The booms of a survey drone are thin formed shells round a square carbon tube, and formers hold the two apart. From the boom's axis, the shells' inside is 33.2 mm wide to each side, 15.2 mm high above and 45.2 mm deep below, a full oval. Seam tapes 0.3 mm thick cover the flanks to 7 mm above and below the axis. The tube is 25 mm square with 2.5 mm corners. Its centre lies 25.5 mm below the axis, and the whole tube is turned 3° outboard about that axis. Motor leads run above the tube. Rotor wash and handling load each former with about 10 N. Every boom needs four, and the left and right booms lean opposite ways: 960 a year.

At 10 N the former only has to keep the shell's shape, so I make it from 3 mm birch plywood. Laser cutting suits 960 flat pieces a year and needs no tool.

The outline follows the shells' inside with 0.12 mm for glue. Its flanks are cut flat, about 62 mm apart, to clear the seam tapes.

The tube's hole is 25.2 mm square, set low and turned by the 3°, so the former itself holds the shell upright round a leaning tube. Turned over, the same piece leans the other way and serves the other boom, so there is only one part to stock.

Above the tube a window of 52 x 16 mm passes the motor leads. About 5 mm of wood remains between it and the tube's hole, and as much at the sides, which is enough for this load and for handling before bonding.

The model, in CadQuery:

```python
"""Boom former."""

import math
import cadquery as cq

SIDES = (1, -1)
SEAM = 0.08  # half the glue line between two shell halves
BOND = 0.12  # glue gap between a shell and its ribs or frames
SLIP = 0.1  # glue gap at tabs, slots and tubes
LEAN = 0.025  # draft at a shell's rim
TAPE = (20, 0.3)  # glass tape behind the seams, laid in the first half and lapped by the second
BOOM_Z = 408
BOOM_WALL = 0.8
BOOM = [  # y, half width, height above and depth below the parting
    (-484, 6, 3, 5),
    (-480, 14, 6, 12),
    (-468, 24, 10, 24),
    (-445, 34, 14, 36),
    (-410, 40, 16, 44),
    (-375, 41, 16, 46),
    (-310, 37, 16, 46),
    (-240, 34, 16, 46),
    (-70, 34, 16, 46),
    (520, 34, 16, 46),
    (690, 34, 16, 46),
    (760, 38, 16, 46),
    (815, 41, 16, 46),
    (860, 39, 16, 46),
    (905, 34, 17, 45),
    (945, 25, 19, 30),
    (975, 21, 20, 21),
    (1000, 20, 20, 20),
]
PYLON = [(-70, 0), (-40, 7), (-10, 23), (20, 31), (60, 29), (110, 28), (200, 32), (280, 38), (340, 40), (400, 27), (460, 8), (520, 0)]  # y, rise toward the wing
CANT = 3  # spars and lift rotors lean outboard, for yaw in hover
THIN_PLY = 3
BOOM_SPAR = (25, 1.5, 2.5)
BOOM_SPAR_Z = 382.5
FORMER_Y = (-230, -110, 560, 670)
BOOM_TAPE = (-370, 940, 7)  # its ends, and its lap on each shell


def sin(degrees):
    return math.sin(math.radians(degrees))


def cos(degrees):
    return math.cos(math.radians(degrees))


def steps(a, b, count):
    return [a + (b - a) * k / count for k in range(count + 1)]


def root(f, low, high):
    """Where f changes its sign between low and high."""
    rising = f(high) > f(low)
    for _ in range(40):
        middle = (low + high) / 2
        low, high = (low, middle) if (f(middle) > 0) == rising else (middle, high)
    return middle


def fair(rows):
    """A fair curve through rows that never overshoots them, as a function of their first column."""
    gaps = [b[0] - a[0] for a, b in zip(rows, rows[1:])]
    rates = [[(v - u) / h for u, v in zip(a[1:], b[1:])] for a, b, h in zip(rows, rows[1:], gaps)]
    inner = [[3 * (g + h) / ((2 * h + g) / p + (h + 2 * g) / q) if p * q > 0 else 0 for p, q in zip(a, b)] for a, b, g, h in zip(rates, rates[1:], gaps, gaps[1:])]
    slopes = [[1.5 * r - 0.5 * s for r, s in zip(rates[0], inner[0])], *inner, [1.5 * r - 0.5 * s for r, s in zip(rates[-1], inner[-1])]]

    def at(x):
        for end in (0, -1):
            if (x - rows[end][0]) * (1 if end else -1) >= 0:
                return [v + s * (x - rows[end][0]) for v, s in zip(rows[end][1:], slopes[end])]
        k = max(i for i, row in enumerate(rows) if row[0] <= x)
        return [blend((x - rows[k][0]) / gaps[k], a, b, p * gaps[k], q * gaps[k]) for a, b, p, q in zip(rows[k][1:], rows[k + 1][1:], slopes[k], slopes[k + 1])]
    return at


def blend(t, a, b, leaving=0.0, arriving=0.0):
    return (1 + 2 * t) * (1 - t) ** 2 * a + t * (1 - t) ** 2 * leaving + t * t * (3 - 2 * t) * b + t * t * (t - 1) * arriving


def inset(curve, x, wall, ways):
    """A row's sizes, each moved its way by a wall that is measured square to the surface."""
    return [v + way * wall * math.hypot(1, b - a) for v, a, b, way in zip(curve(x), curve(x - 0.5), curve(x + 0.5), ways)]


def oval(angle, start, end, high, full_start, full_end):
    """A point (across, up) of half a full oval: angle -90 at start, 0 at its crest, 90 at end."""
    n = full_start + (full_end - full_start) * (1 + sin(angle)) / 2
    r = (abs(cos(angle)) ** n + abs(sin(angle)) ** n) ** (-1 / n)
    up = (high - SEAM) * r * cos(angle)
    return (start + end) / 2 + ((end - start) / 2 - LEAN * up) * r * sin(angle), SEAM + up


boom_row, pylon_row = (fair(rows) for rows in (BOOM, PYLON))


def boom_sizes(y):
    half, above, below = boom_row(y)
    return half, above + (pylon_row(y)[0] if PYLON[0][0] < y < PYLON[-1][0] else 0), below


def boom_point(y, angle, side, wall=0.0):
    """(x, distance from the parting) on a boom's top (1) or belly (-1); it is round at both ends."""
    half, above, below = inset(boom_sizes, y, wall, (-1, -1, -1))
    full = 2 + (0.9 if side > 0 else 0.6) * blend(min(max(min(y - BOOM[0][0], BOOM[-2][0] - y) / 90, 0), 1), 0, 1)
    return oval(angle, -half, half, above if side > 0 else below, full, full)


def area(xs, ys, radius=0.0):
    """A rectangular block, half a ply thick, with rounded corners if it has a radius."""
    block = (
        cq.Workplane("XY")
        .center(sum(xs) / 2, sum(ys) / 2)
        .rect(abs(xs[1] - xs[0]), abs(ys[1] - ys[0]))
        .extrude(THIN_PLY / 2)
    )
    return block.edges("|Z").fillet(radius) if radius else block


def about(middle, size):
    return middle - size / 2, middle + size / 2


def boom_flank(y, h, wall):
    """Half a boom's width, h above its parting or below it."""
    side = 1 if h > 0 else -1
    return boom_point(y, root(lambda a: boom_point(y, a, side, wall)[1] - max(abs(h), SEAM), 0, 90), side, wall)[0]


def spar_section(grow=0.0, z=0.0):
    side, _, radius = BOOM_SPAR
    return area(about(0, side + 2 * grow), about(z, side + 2 * grow), radius + grow)


top, belly = ([(x, side * h) for x, h in (boom_point(FORMER_Y[0], a, side, BOOM_WALL + BOND) for a in steps(-90, 90, 14))] for side in SIDES)
flank = boom_flank(FORMER_Y[0], BOOM_TAPE[2], BOOM_WALL + 2 * BOND + TAPE[1])

# half of the plate lies on each side of the XY plane
result = (
    cq.Workplane("XY")
    .spline(top, parameters=list(range(len(top))))
    .lineTo(*belly[-1])
    .spline(belly[::-1], parameters=list(range(len(belly))))
    .close()
    .extrude(THIN_PLY / 2)
    .intersect(area(about(0, 2 * flank), (-60, 60)))
    .cut(spar_section(SLIP, BOOM_SPAR_Z - BOOM_Z).rotate((0, 0, 0), (0, 0, 1), -CANT))
    .cut(area((-26, 26), (-7, 9), 5))
    .mirror("XY", union=True)
)
```
